Design the compound gear that drives the output wheel of a micro servo. Heights are from its underside.

It turns on a fixed, hardened 1 mm pin and rests on another gear at 0; the roof is at 5.5 mm. Both mates share one axis, 5.9 mm from the pin:
- Driving pinion: 9 teeth, module 0.3, 22.5°, shift +0.5, full teeth up to 1.6 mm. Reduction 30:9.
- Output wheel: 25 teeth, module 0.35, 22.5°, shift -0.07, from 2.0 to 5.3 mm, lowered on last. Reduction 25:8.

The room round the pin is 9.88 mm across up to 2.05 mm, then 4.17 mm. Another wheel runs 0.3 mm below the underside.

At stall the output wheel resists with 98 mN·m, which is 22 N at the teeth. Normal speed is about 225 rpm, greased, in humid air. Backlash should be about 0.02 mm. Yearly need: 300,000.

Acetal runs well on steel and keeps its size in damp air, which 0.02 mm of backlash demands. At this volume the gear is moulded in one piece.

The wheel has 30 teeth and a 1.7 mm face, which ends 0.3 mm under the output wheel. At 9.42 mm across it clears the room by 0.23 mm a side. The 8-tooth pinion on top carries the 22 N, so it uses the whole height: 5.4 mm overall leaves 0.1 mm of float. A shift of +0.45 thickens its roots, and 0.6 mm of wall remains between root and bore. I still expect about 55 MPa there at stall, close to yield, and that needs a test.

The top 0.3 mm of the pinion tapers so that the output wheel drops on. The bore is 1.03 mm with a tapered mouth. The gate sits in a 0.2 mm deep dimple in the underside, so its stub can't touch the wheel below.

CAD program (CadQuery, mm):

```python
"""Third gear."""

import math
import cadquery as cq

UPPER_SEAM = 12.5
TOWER_TOP = 20.8
THIN = 0.95  # deck, and roof of tower and dome
WELL = 0.55  # the deck lies this far under the upper seam, which leaves height for wide gears
LEAD_IN, LEAD_IN_L = 0.15, 0.3  # taper of bores, pegs and tooth ends, across and along
FIT_PLAY = 0.03
END_FLOAT = 0.1
DECK_TOP = UPPER_SEAM - WELL
TOWER_CEILING = TOWER_TOP - THIN
GATE_MARK_D = 0.6
BACKLASH = 0.02  # on true centres; under load the bearing play doubles it
# count, module, angle, shift, tip, foot, root, phase
THIRD_WHEEL = (30, 0.3, 22.5, -0.33, 4.71, 4.21, 4.06, 0.5)
THIRD_PINION = (8, 0.35, 22.5, 0.45, 1.89, 1.3, 1.14, 0.5)
FIRST_FACE = 0.8
SECOND_FACE = 0.8
THIRD_FACE = 1.7
WHEEL_GAP = 0.3
DECK_GAP = 0.2
NOSE_SCALE = 0.8  # each pinion tapers to this at its top, so that the next wheel drops into mesh
GEAR_GATE_R, GEAR_DIMPLE_D, GEAR_DIMPLE_H = 2.6, 1.3, 0.2  # the gate breaks off inside a dimple, clear of the wheel below
FIRST_Z = DECK_TOP + DECK_GAP
SECOND_Z = FIRST_Z + FIRST_FACE + WHEEL_GAP
THIRD_Z = SECOND_Z + SECOND_FACE + WHEEL_GAP
STACK_TOP = TOWER_CEILING - END_FLOAT
PIN_D = 1.0


def polar(r, degrees):
    return r * math.cos(math.radians(degrees)), r * math.sin(math.radians(degrees))


def lead_in_hole(d, depth):
    """A cored hole with a tapered mouth, running up from the origin."""
    return (
        cq.Workplane("XZ")
        .polyline([(0, 0), (0, depth), (d / 2, depth), (d / 2, LEAD_IN_L), (d / 2 + LEAD_IN, 0)])
        .close()
        .revolve(360, (0, 0, 0), (0, 1, 0))
    )


def gear_outline(teeth):
    """Involute spur teeth with rounded roots, the first of them phase pitches on from +X."""
    count, module, angle, shift, tip, foot, root, phase = teeth
    alpha = math.radians(angle)
    pitch = module * count / 2
    base = pitch * math.cos(alpha)
    thickness = module * (math.pi / 2 + 2 * shift * math.tan(alpha)) - BACKLASH / 2

    def half_angle(r):
        roll = math.acos(base / r)
        return math.degrees(thickness / (2 * pitch) + math.tan(alpha) - alpha - math.tan(roll) + roll)

    radii = [foot + (tip - foot) * (k / 4) ** 1.5 for k in range(5)]
    step = 360 / count
    outline = cq.Workplane("XY").moveTo(*polar(foot, phase * step - half_angle(foot)))
    for k in range(count):
        middle = (k + phase) * step
        rise, fall = ([polar(r, middle + side * half_angle(r)) for r in radii] for side in (-1, 1))
        outline = (
            outline.spline(rise[1:], includeCurrent=True)
            .lineTo(*fall[-1])
            .spline(fall[-2::-1], includeCurrent=True)
            .threePointArc(polar(root, middle + step / 2), polar(foot, middle + step - half_angle(foot)))
        )
    return outline.close()


def pinion_teeth(teeth, height):
    """A pinion whose top end is a lead-in."""
    outline = gear_outline(teeth)
    wire = outline.val()
    nose = cq.Solid.makeLoft(
        [
            wire.translate(cq.Vector(0, 0, height - LEAD_IN_L)),
            wire.scale(NOSE_SCALE).translate(cq.Vector(0, 0, height)),
        ],
        True,
    )
    return outline.extrude(height - LEAD_IN_L).union(cq.Workplane(obj=nose))


wheel = THIRD_WHEEL
face = THIRD_FACE
pinion = THIRD_PINION
height = STACK_TOP - THIRD_Z
axle_d = PIN_D

dimple = cq.Workplane("XY", origin=(GEAR_GATE_R, 0, 0)).circle(GEAR_DIMPLE_D / 2).extrude(GEAR_DIMPLE_H)
gate_mark = (
    cq.Workplane("XY", origin=(GEAR_GATE_R, 0, GEAR_DIMPLE_H / 2))
    .circle(GATE_MARK_D / 2)
    .extrude(GEAR_DIMPLE_H / 2)
)

result = (
    gear_outline(wheel)
    .extrude(face)
    .union(pinion_teeth(pinion, height))
    .cut(lead_in_hole(axle_d + FIT_PLAY, height))
    .cut(dimple)
    .union(gate_mark)
)
```
